Design the piece that hangs the left drive wheel of a floor-cleaning robot under its chassis. Take the wheel's centre and the axle's mounting face as datum.

- The axle bolts to the outboard face: 25 mm spigot, four M8 threads at 46 × 28 mm. Two M6 cap-screw heads stand out of the axle's flange toward that face, 27 mm above and below centre.
- The chassis underside is 105 mm above centre, with M8 threads 38 mm outboard, 64 mm ahead and behind.
- A 110 mm brake surrounds the axle; the chassis screws are driven up past it.
- The squeegee arm pivots on an M8 screw 42 mm ahead and 52 mm below.
- A 50 mm anti-tip wheel turns outboard on an M8 shoulder screw, 95 mm behind and 63 mm below.
- The tyre is 200 mm across and begins 63 mm outboard of the face. It carries 705 N, 87.5 mm outboard of the face; allow double for bumps.
- Wet floor, 200 a year.

The load stands well outboard of the mounting face, so bending of the upright web decides the thickness. The lever to the web's middle is 91.5 mm: 705 N × 91.5 mm on a section 112 × 8 mm gives 54 MPa, and 108 MPa in a bump, under half of S235's yield.

One 8 mm blank is laser cut, bent once with a 10 mm inside radius, tapped and powder coated. The flange turns outboard over the wheel unit and widens to 156 mm, which carries both chassis screws out past the brake.

The web runs down to take the squeegee's pivot, and a tail reaches back to a tapped M8 hole for the anti-tip wheel, so neither needs a bracket of its own. A 25.4 mm hole centres the axle. Two 11 mm holes let the M6 heads sink in, so that the axle's flange lies flat.

The part in build123d (millimetres):

```python
"""Left bracket. It carries the wheel, the squeegee arm's pivot and, on its tail, an anti-tip wheel.

x = 0 is the robot's middle, y = 0 the axle and z = 0 the floor; +x points outboard and -y ahead.
The wheel's centre on the mounting face is thus at (110, 0, 100).
AXLE_Y, TIP_Y and ARM_PIVOT count y from the robot's own origin, 40 ahead of the axle."""

from build123d import *

SIDES = (1, -1)  # left, right


def bore(planes, d, depth=12):
    """Drills through a thin wall at each plane."""
    with Locations(*planes):
        Cylinder(d / 2, 2 * depth, mode=Mode.SUBTRACT)


CHASSIS_Z = 205
AXLE_Y, WHEEL_D, WHEEL_X, BRACKET_T = 40, 200, 110, 8  # WHEEL_X: the face that the axle is bolted to
AXLE_Z, AXLE_BOLT_PITCH = WHEEL_D / 2, (46, 28)
BRAKE_BOLTS = [(0, 27), (0, -27)]
TIP_Y = 135
TIP_Z = 37
BRACKET_BOLTS = [(148, dy) for dy in (-64, 64)]  # a driver passes the brake
ARM_PIVOT = (-2, 48)  # y, z


def grid(pitch):
    return [(i * pitch[0] / 2, j * pitch[1] / 2) for i in SIDES for j in SIDES]


def bent_sheet(plane, line, t, r, width):
    """A strip bent along its middle line, with the inside radius r."""
    with BuildPart() as strip:
        with BuildSketch(plane):
            with BuildLine():
                FilletPolyline(*line, radius=r + t / 2)
            trace(line_width=t)
        extrude(amount=width / 2, both=True)
    return strip.part


def facing_side(x, y, z):
    return Plane((x, y, z), (0, 1, 0), (1, 0, 0))


web, top = WHEEL_X - BRACKET_T / 2, CHASSIS_Z - BRACKET_T / 2
with BuildPart() as bracket:
    add(bent_sheet(Plane.XZ, [(web, 33), (web, top), (148, top)], BRACKET_T, 10, 112))
    with BuildSketch(Plane.XY.offset(CHASSIS_Z)), Locations((150, 0)):
        RectangleRounded(36, 156, 6)
    extrude(amount=-BRACKET_T)
    with BuildSketch(Plane.YZ.offset(WHEEL_X)) as tail:
        Polygon((0, 33), (TIP_Y - AXLE_Y - 30, 33), (TIP_Y - AXLE_Y - 10, TIP_Z - 13), (TIP_Y - AXLE_Y + 13, TIP_Z - 13), (TIP_Y - AXLE_Y + 13, TIP_Z + 10), (40, AXLE_Z), (0, AXLE_Z), align=None)
        fillet(tail.vertices().filter_by(lambda v: v.X > 50), 10)
    extrude(amount=-BRACKET_T)
    bore([(x, y, top) for x, y in BRACKET_BOLTS], 9)
    bore([facing_side(web, 0, AXLE_Z)], 25.4)
    bore([facing_side(web, y, AXLE_Z + z) for y, z in grid(AXLE_BOLT_PITCH)], 9)
    bore([facing_side(web, y, AXLE_Z + z) for y, z in BRAKE_BOLTS], 11)
    bore([facing_side(web, ARM_PIVOT[0] - AXLE_Y, ARM_PIVOT[1])], 9)
    bore([facing_side(web, TIP_Y - AXLE_Y, TIP_Z)], 8)

result = bracket.part
```
